- Hangs an air gripper below a level arm, so that it works 130 mm lower, and brings it its air.
- Above: the arm's underside, with a 20 mm locating bore and four holes for M5 screws on a 34 mm circle, at 45° to front and sides, entered from above.
- Below: the gripper, 70 mm in diameter, held by three M5 screws from underneath on a 54 mm circle, one of them at the front. A recess in its middle, 20 mm wide and 4.2 deep, is both locator and air inlet, and is sealed by a 1.5 mm thick O-ring lying in it.
- Air at 0.5 MPa comes by a push-in fitting with an M6 thread and a flat sealing ring, from the rear.
- Load: a 2 kg workpiece; at worst a 140 N sideways knock, 72 mm below the gripper's seat.
- It hangs over a washing bath. One a year.

Everything here lies round one axis, so I turn it from 6061 bar with a locating spigot at each end. The knock decides little: 140 N x 202 mm is 28 N·m at the arm, and a 50 mm column sees 2.3 MPa.

The gripper's screws sit at 27 mm radius, outside the column, so the lower end widens to a 70 mm flange. At 19 mm thick it holds 13 mm of thread with metal above.

The lower spigot is 3 mm long in a 4.2 mm recess. The 1.2 mm left squeezes the O-ring by a fifth, so the spigot locates and seals at once.

Air enters 28 mm above the seat and meets a 4.5 mm hole up the middle. On a round wall the fitting's ring would leak, so the port has a 13 mm spot face. At that height it clears the flange by 2.5 mm.

CAD program (FreeCAD, mm):

```python
"""Gripper column. Its origin is the chuck's seat. Air enters at the side and leaves through the pilot."""

import math
import FreeCAD as App
import Part
from FreeCAD import Vector

FRONT, UP, DOWN = Vector(0, -1, 0), Vector(0, 0, 1), Vector(0, 0, -1)


def circle(diameter, count, start=0):
    turns = [math.radians(start + 360 * k / count) for k in range(count)]
    return [(diameter / 2 * math.cos(a), diameter / 2 * math.sin(a)) for a in turns]


FLANGE_T = 10
FLANGE_GAP = 3
SPINDLE_HOUSING_H = 87
FEED_CAP_H = 30
TOOL_DROP = SPINDLE_HOUSING_H + FEED_CAP_H + FLANGE_GAP + FLANGE_T
COLUMN_D, COLUMN_SCREWS, COLUMN_PILOT = 50, circle(34, 4, 45), 20
CHUCK_D = 70
CHUCK_PILOT = 20
CHUCK_SCREWS = circle(54, 3, 30)
AIR_WAY = 4.5
PORT_FACE = 13
PORT_SINK = 1.2


def holes(shape, d, points, way, depth):
    """A tapped hole has its thread's major diameter."""
    for p in points:
        shape = shape.cut(Part.makeCylinder(d / 2, depth, p, way))
    return shape


def air_port(shape, d, z, depth):
    """An M6 port at +y in a round wall of diameter d, with a spot face for the fitting's sealing ring."""
    for size, deep in ((PORT_FACE, PORT_SINK), (6, PORT_SINK + 9), (AIR_WAY, depth)):
        shape = holes(shape, size, [Vector(0, d / 2, z)], FRONT, deep)
    return shape


def on_z(points, z):
    return [Vector(u, v, z) for u, v in points]


def outline(points):
    """A closed face in the XZ plane; a third number at a corner is its chamfer."""
    spots = []
    for before, here, after in zip(points[-1:] + points[:-1], points, points[1:] + points[:1]):
        corner = Vector(here[0], 0, here[1])
        if len(here) > 2:
            for p in (before, after):
                way = (Vector(p[0], 0, p[1]) - corner).normalize()
                spots.append(corner + way * here[2])
        else:
            spots.append(corner)
    return Part.Face(Part.makePolygon(spots + spots[:1]))


def turned(profile):
    """Revolves (diameter, z[, chamfer]) about z."""
    return outline([(p[0] / 2, *p[1:]) for p in profile]).revolve(Vector(0, 0, 0), UP, 360)


COLUMN_PORT_Z = 28

column = turned([(0, -3), (CHUCK_PILOT - 0.03, -3, 0.5), (CHUCK_PILOT - 0.03, 0), (CHUCK_D, 0, 0.5), (CHUCK_D, 19, 1), (COLUMN_D, 19), (COLUMN_D, TOOL_DROP, 0.5),
                 (COLUMN_PILOT - 0.03, TOOL_DROP), (COLUMN_PILOT - 0.03, TOOL_DROP + 5, 0.5), (0, TOOL_DROP + 5)])
column = holes(column, AIR_WAY, [Vector(0, 0, -3)], UP, COLUMN_PORT_Z + 6)
column = air_port(column, COLUMN_D, COLUMN_PORT_Z, COLUMN_D / 2)
column = holes(column, 5, on_z(CHUCK_SCREWS, 0), UP, 13)
column = holes(column, 5, on_z(COLUMN_SCREWS, TOOL_DROP), DOWN, 14)

result = column.removeSplitter()
Part.show(result)
```
